- Closes a tar trap and connects it to the smoke hose. It is unscrewed by hand to change a filter plug.
- Datum: the trap's end face, z = 0, positive toward the hose.
- Trap: 28 mm across, with an internal M24 x 1.5 thread 13 mm deep.
- Filter plug: soft glass fibre, 19 mm across and 28 mm long. It must come out with this part, stand out far enough for fingers, and let all smoke through.
- Hose: silicone, 9 mm bore, 12 mm outside, pushed on; it must not slip off under a few newtons.
- Flow: 30 litres of warm, tarry air a minute.
- Quantity: 100 a year.

This is a screw cap and a hose barb in one, all round, so it is turned from 6061 bar, knurled for the fingers and anodised against tar.

The threaded neck is M24 x 1.5 and 10 mm long, with a relief groove at the shoulder so that the cap seats flat. The grip is 29 mm across, slightly larger than the trap, and 14 mm long.

An 18 mm bore squeezes the 19 mm plug by 1 mm and holds it. The bore ends 8 mm above the seat, so 18 mm of the plug is held and 10 mm stands out to be pulled. A cone then leads the air into a 7.5 mm passage, where 30 l/min runs at about 11 m/s.

The tail is 16 mm long: a 10.5 mm neck behind an 11.7 mm barb, which stretches the 9 mm hose and keeps it on.

The part in build123d (millimetres):

```python
"""Hose tail. The trap's knurled screw cap; the wad comes out with it, and stands far enough out of it to be gripped."""

from build123d import *

LEAD = 0.5
TAIL_D, TAIL_BORE, BARB_D = 10.5, 7.5, 11.7  # neck, passage and barb for the 9 mm silicone hose
TAIL_THREAD = 24
TAIL_NECK = 10
TAIL_GRIP = (29, 14)
TAIL_BARB = 16
RELIEF_W = 2.5
RELIEF_DEPTH = 1.15
WAD_D = 18
WAD_SEAT = 8
TAIL_END = TAIL_GRIP[1] + TAIL_BARB


def half_section(*points):
    """Half the section of a round piece, from corners (diameter, z) or (diameter, z, chamfer)."""
    flat, outline = [Vector(p[0] / 2, p[1]) for p in points], []
    for k, (p, at) in enumerate(zip(points, flat)):
        outline += [at + (to - at).normalized() * p[2] for to in (flat[k - 1], flat[(k + 1) % len(flat)])] if len(p) > 2 else [at]
    with BuildSketch(Plane.XZ) as sketch:
        with BuildLine():
            Polyline(*outline, close=True)
        make_face()
    return sketch.sketch


def ring_section(bore, d, z, width, edge=0.0):
    return half_section(*[(*p, edge) if edge else p for p in ((bore, z), (d, z), (d, z + width), (bore, z + width))])


def thread_relief(d):
    return ring_section(d - 2 * RELIEF_DEPTH, d + 1, -RELIEF_W, RELIEF_W)


def hose_tail_blank():
    grip, top = TAIL_GRIP
    with BuildPart() as part:
        revolve(half_section((WAD_D, -TAIL_NECK), (TAIL_THREAD, -TAIL_NECK, 1), (TAIL_THREAD, 0), (grip, 0, LEAD), (grip, top, 1), (BARB_D, top), (BARB_D, TAIL_END - 5),
                             (TAIL_D - 1, TAIL_END), (TAIL_BORE, TAIL_END), (TAIL_BORE, WAD_SEAT + 0.3 * (WAD_D - TAIL_BORE)), (WAD_D, WAD_SEAT)), Axis.Z)
    return part.part


with BuildPart() as part:
    add(hose_tail_blank())
    revolve(thread_relief(TAIL_THREAD), Axis.Z, mode=Mode.SUBTRACT)
    revolve(ring_section(TAIL_D, BARB_D + 1, TAIL_GRIP[1], TAIL_BARB - 5), Axis.Z, mode=Mode.SUBTRACT)

result = part.part
```
